A robot's base is open underneath, and this part closes it so that nobody touches the 200 V wiring inside. It lies in a recess 5 mm deep in the base's foot, which stands flat on a table. Measured from the shoulder's axis, the recess has a half-round front of 53 mm radius, straight sides at y = ±53 and a rear edge at x = 99 with corners of 9 mm radius. Four lugs at the recess's roof have M4 threads at x = -32, y = ±32 and x = 75, y = ±45. It bears no load but its own weight; 1,000 are needed a year, for dry indoor use.

All that this plate must do is cover the opening and stay clear of the table. I laser-cut it from DC01 sheet, which needs no tool, and zinc plate it.

The recess settles the thickness. A 2 mm plate and an M4 button head of 2.2 use 4.2 of the 5 mm, so the heads stay 0.8 above the table. With 3 mm sheet they would stand 0.2 proud and the base would rock on them.

The outline follows the recess with a gap of 0.5 all round, which lets the plate drop in past a painted edge. Four plain 4.5 mm holes match the lugs. There are no bends or stiffening ribs, since nothing presses on it.

CAD program (CadQuery, mm):

```python
"""Bottom plate."""

import cadquery as cq


def both_sides(*spots):
    return [(x, side * y) for x, y in spots for side in (1, -1)]


CLEARANCE = {3: 3.4, 4: 4.5, 5: 5.5, 8: 9}
COLUMN_R = 61
WAIST_REAR = 107
BASE_WALL = 10
BOTTOM_THICK = 2
BOTTOM_GAP = 0.5
BOTTOM_LEDGE, BOTTOM_CORNER = 2, 9  # the recess takes so little of the wall, which stands on the table all round
BOTTOM_SCREWS = both_sides((-32, 32), (75, 45))


def base_plan(half, rear):
    return (
        cq.Workplane("XY")
        .moveTo(0, half)
        .threePointArc((-half, 0), (0, -half))
        .lineTo(rear, -half)
        .lineTo(rear, half)
        .close()
    )


wall = BASE_WALL - BOTTOM_LEDGE + BOTTOM_GAP

plate = (
    base_plan(COLUMN_R - wall, WAIST_REAR - wall)
    .extrude(BOTTOM_THICK)
    .edges("|Z and >X")
    .fillet(BOTTOM_CORNER - BOTTOM_GAP)
    .faces(">Z")
    .workplane(origin=(0, 0, 0))
    .pushPoints(BOTTOM_SCREWS)
    .hole(CLEARANCE[4])
)

result = plate
```
